A 20 kg extinguishing bomb hangs from a single hook under a drone and would rock in every turn. Please design the part that steadies it, one ahead of the hook and one behind it; 1200 a year.

Everything is measured from the bomb's axis. The bomb is a smooth cylinder of 108 mm radius. Above it, 118 mm ahead of the hook and 118 mm behind it, stands an upright plate with a round cut-out: the metal begins at 110.5 mm radius and is 10 mm wide. The cut-out is open below, and the metal ends 14 mm above the bomb's axis. The part goes on the plate's inner face, toward the hook.

When the aircraft leans, up to 70 N push sideways, shared by both places. The bomb is lifted in from below by hand and must fall away freely. Rain, ash and sun reach the part.

Foam suits this, because it presses on the bomb without scratching it and forgives a case that isn't quite round. It must be closed-cell EPDM, which doesn't soak up rain and stands the sun, in a firm grade that takes about 0.08 MPa when squeezed by a quarter. The pad is an arc with an inner radius of 106.8 mm, so the hung bomb squeezes it by 1.2 mm and has no free play.

The outer radius is 120 mm. That gives a band 9.5 mm wide to glue to the plate, and 3.7 mm stand in toward the bomb.

The arc covers 150° over the top, from 15° above the horizontal on one side to 15° on the other. Its ends bear against sideways push, but nothing reaches round the widest part of the bomb, so it drops without being gripped.

The sideways push sets the arc's length. Each pad's share is 35 N, and the bomb touches the plate's edge once it has shifted by 2.5 mm. With the foam 13.2 mm deep and 8 mm thick, the pressure summed over the arc holds about 45 N at that shift. With ends at 40° it would hold only about 18 N, and the bomb would rub on the metal. At 15° the pad still has metal behind it, and still ends above the widest part of the bomb. In the program, the triangle that trims the arc reaches out three bomb diameters; at two, its far side would cut the top of the pad off at 111.8 mm, and leave only 1.3 mm to glue there.

The pad is flat and 8 mm thick, and a steel-rule die cuts it from sheet.

The part in CadQuery (millimetres):

```python
"""Sway pad."""

from math import cos, radians, sin
import cadquery as cq

BOMB_D = 216
SWAY_PAD_T = 8
SWAY_SQUEEZE = 1.2


def polar(r, angle):
    return r * cos(radians(angle)), r * sin(radians(angle))


outer_r = BOMB_D / 2 + 12
inner_r = BOMB_D / 2 - SWAY_SQUEEZE

result = (
    cq.Workplane("XY")
    .moveTo(*polar(inner_r, 15))
    .lineTo(*polar(outer_r, 15))
    .threePointArc((0, outer_r), polar(outer_r, 165))
    .lineTo(*polar(inner_r, 165))
    .threePointArc((0, inner_r), polar(inner_r, 15))
    .close()
    .extrude(SWAY_PAD_T)
)
```
